Design the shaft of a 1.5 kW servo motor. Stations run from the mounting face, positive toward the driven end.

- Output: 24 h6, plain, end at +55, 50 usable.
- Oil seal for a 30 shaft, lip near 0.
- Front bearing, bore 30, −7 to −23; it locates the shaft both ways. It already sits in its bracket when the shaft is pushed through from behind.
- Rotor core, bore 35, gripping from −28.5 to −73.5.
- Rear bearing, bore 20, −80 to −94.
- Brake hub, bore 17, −102 to −116, with a key 5 wide and 12 long, 3 mm of it in the shaft. A 17 x 1 circlip behind the hub holds it on.
- Encoder coupling, bore 10, −119 to −126, with an M3 set screw.

Loads are 980 N across the very end, 490 N along the axis and 21.5 N m, at up to 3000 r/min. The yearly need is 20,000.

The diameters step down both ways from a 38 mm collar, so every part slides on from its own end. The collar backs the front bearing, and a circlip groove at −7 holds its other side.

The weakest place is the grinding relief behind the output seat, 23.4 mm across: 980 × 52/1,258 = 41 MPa in bending. C45 carries that easily, and it can be induction-hardened where the seal runs. That track is ground to 29.95 mm, so the bearing's 30 mm bore passes over it without scoring it.

The shaft is turned from bar, then the seats are ground between centres. Both ends have 60° centre holes for this, 4.25 mm across the mouth, with a 2 mm pilot that clears the centre's tip. In plain 90° cones, 4 mm across and 2 mm deep, a 60° centre would touch only at its tip. Both bearing seats are 0.014 mm oversize and the core seat 0.045, for a shrink fit. The hub and coupling seats are 0.02 under, so these parts push on. The keyway is milled 3 mm deep, and a 0.5 mm flat takes the set screw, so its burr cannot jam the coupling.

The part in FreeCAD (millimetres):

```python
"""Shaft. z = 0 is the mounting face."""

import math
import FreeCAD as App
import Part
from FreeCAD import Vector

LEAD = 0.5
PILOT_H = 3
SHAFT_D, SHAFT_OUT, SHAFT_USABLE = 24, 55, 50  # 24 h6
CAP_T = 7.7
CAP_NOSE = 2.3
SEAL_BORE = 30
SEAL_TRACK_D = SEAL_BORE - 0.05
SHEETS = 100
SHEET_T = 0.5
STACK_L, STACK_AT = SHEETS * SHEET_T, -26
STACK_END = STACK_AT - STACK_L
CORE_BORE = 35
BALANCE_DEEP = 2.5
FRONT_BEARING = (30, 62, 16)
REAR_BEARING = (20, 47, 14)
FRONT_BEARING_AT = PILOT_H - CAP_T - CAP_NOSE
REAR_BEARING_AT = -80
COLLAR_D, REAR_SHOULDER_D, HUB_SEAT_D, STUB_D = 38, 26, 17, 10
BEARING_FIT, CORE_FIT, HUB_PLAY = 0.014, 0.045, 0.02  # two interferences and a play, all on the shaft
HUB_AT, HUB_L, STUB_AT, STUB_L = -102, 14, -119, 7
FLAT_W = 5
FLAT_DEEP = 0.5
KEY_W = 5
KEY_L = 12
KEY_SINK = 3
FRONT_CLIP = dict(t=1.5, groove=28.6, slot=1.6, lug=5, back=3.5, hole=2, wide=4, gap=4.2)  # DIN 471, 30 x 1.5
HUB_CLIP = dict(t=1, groove=16.2, slot=1.1, lug=3.8, back=2.3, hole=1.7, wide=3.4, gap=3.3)  # DIN 471, 17 x 1
CENTRE_D, CENTRE_PILOT_D, CENTRE_DEEP = 4.25, 2, 4.5  # 60 degree centre holes: mouth, pilot, and depth to the drill's point


def section(points):
    """Half a section, as (radius, z) corners, to revolve about Z."""
    corners = [Vector(r, 0, z) for r, z in points]
    return Part.Face(Part.makePolygon(corners + corners[:1]))


def tube(outer, bore, z0, z1):
    """The section of a ring from z0 up to z1."""
    r, b = outer / 2, bore / 2
    return section([(b, z0), (r, z0), (r, z1), (b, z1)])


SHAFT_END = STUB_AT - STUB_L
COLLAR_AT = FRONT_BEARING_AT - FRONT_BEARING[2]
CORE_AT, CORE_END = STACK_AT - BALANCE_DEEP, STACK_END + BALANCE_DEEP
KEY_AT, FLAT_AT, FLAT_R = HUB_AT - HUB_L / 2, STUB_AT - STUB_L / 2, STUB_D / 2 - FLAT_DEEP
RELIEF_W, RELIEF_DEEP = SHAFT_OUT - PILOT_H - SHAFT_USABLE, 0.3  # run-outs for the grinding wheel
FRONT_SEATS = [(FRONT_BEARING[0] + BEARING_FIT, COLLAR_AT, PILOT_H), (SHAFT_D - 0.006, PILOT_H, SHAFT_OUT)]
REAR_SEATS = [(CORE_BORE + CORE_FIT, CORE_AT, CORE_END), (REAR_SHOULDER_D, CORE_END, REAR_BEARING_AT), (REAR_BEARING[0] + BEARING_FIT, REAR_BEARING_AT, HUB_AT),
              (HUB_SEAT_D - HUB_PLAY, HUB_AT, STUB_AT), (STUB_D - HUB_PLAY, STUB_AT, SHAFT_END)]
SEAL_TRACK = (SEAL_TRACK_D, FRONT_BEARING_AT, PILOT_H)
CLIP_GROOVES = [(FRONT_CLIP["groove"], FRONT_BEARING_AT, FRONT_BEARING_AT + FRONT_CLIP["slot"]), (HUB_CLIP["groove"], HUB_AT - HUB_L - HUB_CLIP["slot"], HUB_AT - HUB_L)]
RELIEFS = [(round(d) - 2 * RELIEF_DEEP, *sorted((start, start + math.copysign(RELIEF_W, end - start)))) for d, start, end in FRONT_SEATS + REAR_SEATS[:1] + REAR_SEATS[2:]]


def stepped(seats):
    """The corners of a row of seats, each with a lead-in at its far end."""
    corners = []
    for d, start, end in seats:
        lead = 2 * LEAD if d > 22 else LEAD
        corners += [(d / 2, start), (d / 2, end - math.copysign(lead, end - start)), (d / 2 - lead, end)]
    return corners


def centre_hole(end, way):
    """Corners of a centre hole, from its drill's point out to its mouth in the face at end, which looks in the direction way."""
    mouth, pilot = CENTRE_D / 2, CENTRE_PILOT_D / 2
    steps = [(0, CENTRE_DEEP), (pilot, CENTRE_DEEP - pilot / math.tan(math.radians(59))), (pilot, (mouth - pilot) / math.tan(math.radians(30))), (mouth, 0)]
    return [(radius, end - way * s) for radius, s in steps]


def keyway():
    """The round-ended slot for the key, open toward +Y."""
    r, floor = KEY_W / 2, HUB_SEAT_D / 2 - KEY_SINK
    low, high = KEY_AT - KEY_L / 2 + r, KEY_AT + KEY_L / 2 - r
    a, b = Vector(-r, floor, low), Vector(-r, floor, high)
    c, d = Vector(r, floor, high), Vector(r, floor, low)
    wire = Part.Wire([
        Part.LineSegment(a, b).toShape(),
        Part.Arc(b, Vector(0, floor, high + r), c).toShape(),
        Part.LineSegment(c, d).toShape(),
        Part.Arc(d, Vector(0, floor, low - r), a).toShape(),
    ])
    return Part.Face(wire).extrude(Vector(0, KEY_SINK, 0))


origin, axis = Vector(0, 0, 0), Vector(0, 0, 1)
shaft = section([*centre_hole(SHAFT_OUT, 1), *reversed(stepped(FRONT_SEATS)), (COLLAR_D / 2, COLLAR_AT), (COLLAR_D / 2, CORE_AT),
                 *stepped(REAR_SEATS), *reversed(centre_hole(SHAFT_END, -1))]).revolve(origin, axis, 360)
for d, z0, z1 in [SEAL_TRACK, *CLIP_GROOVES, *RELIEFS]:
    shaft = shaft.cut(tube(d + 2, d, z0, z1).revolve(origin, axis, 360))
shaft = shaft.cut(keyway())
shaft = shaft.cut(Part.makeBox(STUB_D, 2 * FLAT_DEEP, FLAT_W, Vector(-STUB_D / 2, FLAT_R, FLAT_AT - FLAT_W / 2)))

result = shaft.removeSplitter()
Part.show(result)
```
